This is the first of a reading lamp's two arms, and it carries everything beyond it. Taking the wall pivot's axis as datum, the elbow's axis is 190 mm away. The arm ends in flat-bottomed 12.1 mm seats in brass knuckles, with floors at 5.5 mm and 183 mm; the pivot's body ends at 11 mm. Three leads in a 4.6 mm sleeve run through it and twist as the joints turn, by up to 87° at one end and 165° at the other. The lamp's own weight bends the arm by 3 N m at the pivot, and a hand may add 30 N downward, 574 mm from the pivot. It must not bend for good, nor sag visibly. It is seen from all sides and has a polished, bright finish. Annual quantity: 4,000.

Bending next to the wall pivot decides the section. At the pivot's surface the hand gives 30 N × 0.563 m = 17 N m, and the weight brings it to 20 N m. A 12 × 1.5 mm tube has a section modulus of 116 mm³, so it sees 171 MPa, about half the yield of S355.

Steel is chosen over brass because silver-brazing the ends into their seats would anneal a brass tube at the place where it is most loaded, and brass would sag about twice as far. Chrome plating after brazing makes it match the brass parts.

The length is 177.5 mm, from seat floor to seat floor. The 9 mm bore leaves the sleeve lying slack, so the twist spreads along the whole arm. The arm is sawn from drawn precision tube and faced. The outer edges are broken by 0.3 mm to enter the seats, and the inner ones are chamfered 0.5 mm so that they do not cut the sleeve.

CAD program (CadQuery, mm):

```python
"""Inner arm. z runs along it from its end at the wall pivot, 5.5 mm from that pivot's axis."""

import cadquery as cq

EDGE = 0.3  # broken edges
EASE = 0.5  # chamfer on the mouths that the leads pass
ARM = 190  # pivot to pivot
TUBE_D = 12
TUBE_BORE = 9
SEAT, DEEP_SEAT = 7, 5.5  # a seat's floor from its pivot's axis: at the elbow, and the deep one at the wall pivot
INNER_ARM_L = ARM - DEEP_SEAT - SEAT

d = TUBE_D
inside = TUBE_BORE
length = INNER_ARM_L

result = (
    cq.Workplane("XY")
    .circle(d / 2)
    .circle(inside / 2)
    .extrude(length)
    .edges(cq.selectors.RadiusNthSelector(1))
    .chamfer(EDGE)
    .edges(cq.selectors.RadiusNthSelector(0))
    .chamfer(EASE)
)
```
